A small monitor hangs from the ceiling of a glazed kiosk cell, and customers see it from the front. Design the post between ceiling and monitor; its two end plates already exist.

Heights are measured down from the post's upper end. There a 3 mm steel plate, 86 x 44 mm, is welded on; it is screwed to the roof's frame. A second 3 mm plate, 95 x 95 mm, is welded to the post's front with its centre at 196 mm. It carries the monitor (360 x 215 mm, 1.6 kg) and has a 14 mm hole in its middle.

No cable may show. The 4 mm lead comes down through the ceiling just behind the post, enters it from behind at 25 mm, and leaves through the hole in the front plate. The rear entry takes a rubber grommet for a 14 mm hole.

While cleaning, an attendant may push the monitor's lower edge with 50 N. Steam and splashes of coffee occur. 200 a year.

The post has to be hollow for the lead, flat in front for the plate, and easy to weld. Square steel tube is all three, so I use S235, 40 x 40 x 2 mm.

The monitor's lower edge is 196 + 107.5 = 304 mm below the top. A push of 50 N there gives 15 N m at the upper weld. With a section modulus of 3,470 mm³ that is 4 MPa, so strength doesn't set the size; the width of the two plates suits 40 mm.

The tube is sawn to 226.4 mm and ends 30 mm below the monitor's centre, hidden behind it.

Two 14 mm holes are drilled in a jig, each through one wall only. The rear one, 25 mm from the top, takes the grommet. The front one lies on the front plate's hole. The post is powder coated after both plates are welded on.

The part in CadQuery (millimetres):

```python
"""Screen post. z runs up from the ground under the kiosk: the post's upper end, from which the heights are measured down, is at 1826.4. Its front faces -y."""

import cadquery as cq

LINING_T = 0.6
TUBE, TUBE_WALL, TUBE_R = 40, 2, 4  # frame of square tube
FRAME_Z = (96, 1870)
CEILING_Z = FRAME_Z[1] - TUBE
SCREEN_Z = 1630

POST_PLATE_T = 3
SCREEN_POST_Z = (SCREEN_Z - 30, CEILING_Z - LINING_T - POST_PLATE_T)
POST_LEAD_Z = SCREEN_POST_Z[1] - 25


def block(size, z, r):
    return (
        cq.Workplane("XY", origin=(0, 0, z[0]))
        .rect(size, size)
        .extrude(z[1] - z[0])
        .edges("|Z")
        .fillet(r)
    )


result = block(TUBE, SCREEN_POST_Z, TUBE_R).cut(
    block(TUBE - 2 * TUBE_WALL, SCREEN_POST_Z, TUBE_R - TUBE_WALL)
)
for d, z, side in ((14, POST_LEAD_Z, 1), (14, SCREEN_Z, -1)):
    result = result.cut(
        cq.Workplane("XZ", origin=(0, 0, z)).circle(d / 2).extrude(-side * TUBE)
    )
```
